- A round silicone lead, 9 mm in diameter, runs along a 1 mm stainless sheet inside a heater. This part holds it down, so that a pull from outside doesn't reach the crimps further in.
- Datum: the sheet's face, on the lead's centre line. The sheet has two 3.3 mm holes 18 mm apart, square to the lead, for 3.2 mm blind rivets set from the far side. Their tails spread to 4.4 mm.
- Height: the cover's inside is 23 mm above the sheet.
- Load: up to 180 N along the lead (20 N per mm of diameter), shared with a cable gland outside.
- Salt air, warm surroundings. The lead's soft jacket must not be cut.
- 1,000 a year.

To hold a soft lead without cutting it, the clamp should press over a broad band. A half-round strap does that with two rivets and no screw to work loose.

The arch is 8 mm wide and 8 mm high inside, so it squeezes the 9 mm lead by 1 mm. It is 10 mm wide along the lead, which spreads the grip. How much of the 180 N it holds needs a pull test.

It is 1 mm 316, to suit the sheet and the salt air: laser cut, then formed over a mandrel. The feet make it 28 mm long. They bend out with a 1 mm inside radius and are flat from 6 mm off the centre, so a 4.4 mm rivet tail at 9 mm sits clear of the bend. The holes are drilled after forming, since a formed arch scatters too much to hold an 18 mm pitch.

The laser leaves edges square and sharp. With the lead squeezed by 1 mm, such edges could cut its soft silicone jacket when it is pulled. So both long edges of the flat blank are rounded to 0.3 mm on both faces, by brushing or tumbling, before it is formed. That leaves 9.4 mm of the 10 mm width to press flat on the lead.

CAD program (CadQuery, mm):

```python
"""Lead saddle."""

import cadquery as cq

T = 1
RIVET_HOLE = 3.3
LEAD_D = 9
SADDLE_PITCH = 18
SADDLE_L = 28
SADDLE_W = 10
SADDLE_R = LEAD_D / 2 - 0.5  # squeezes the lead
EDGE_R = 0.3  # spares the lead's soft jacket

end = SADDLE_L / 2
outer = SADDLE_R + T
bend_x = SADDLE_R + 2 * T  # centre of the bend between leg and foot
bend_z = 2 * T

saddle = (
    cq.Workplane("XZ")
    # underside
    .moveTo(end, 0)
    .lineTo(bend_x, 0)
    .tangentArcPoint((SADDLE_R, bend_z), relative=False)
    .lineTo(SADDLE_R, SADDLE_R)
    .threePointArc((0, 2 * SADDLE_R), (-SADDLE_R, SADDLE_R))
    .lineTo(-SADDLE_R, bend_z)
    .tangentArcPoint((-bend_x, 0), relative=False)
    .lineTo(-end, 0)
    # top side
    .lineTo(-end, T)
    .lineTo(-bend_x, T)
    .tangentArcPoint((-outer, bend_z), relative=False)
    .lineTo(-outer, SADDLE_R)
    .threePointArc((0, SADDLE_R + outer), (outer, SADDLE_R))
    .lineTo(outer, bend_z)
    .tangentArcPoint((bend_x, T), relative=False)
    .lineTo(end, T)
    .close()
    .extrude(SADDLE_W / 2, both=True)
    # long edges, rounded on the flat blank
    .faces("|Y").edges().fillet(EDGE_R)
)

rivet_holes = (
    cq.Workplane("XY")
    .pushPoints([(s * SADDLE_PITCH / 2, 0) for s in (-1, 1)])
    .circle(RIVET_HOLE / 2)
    .extrude(T)
)

result = saddle.cut(rivet_holes)
```
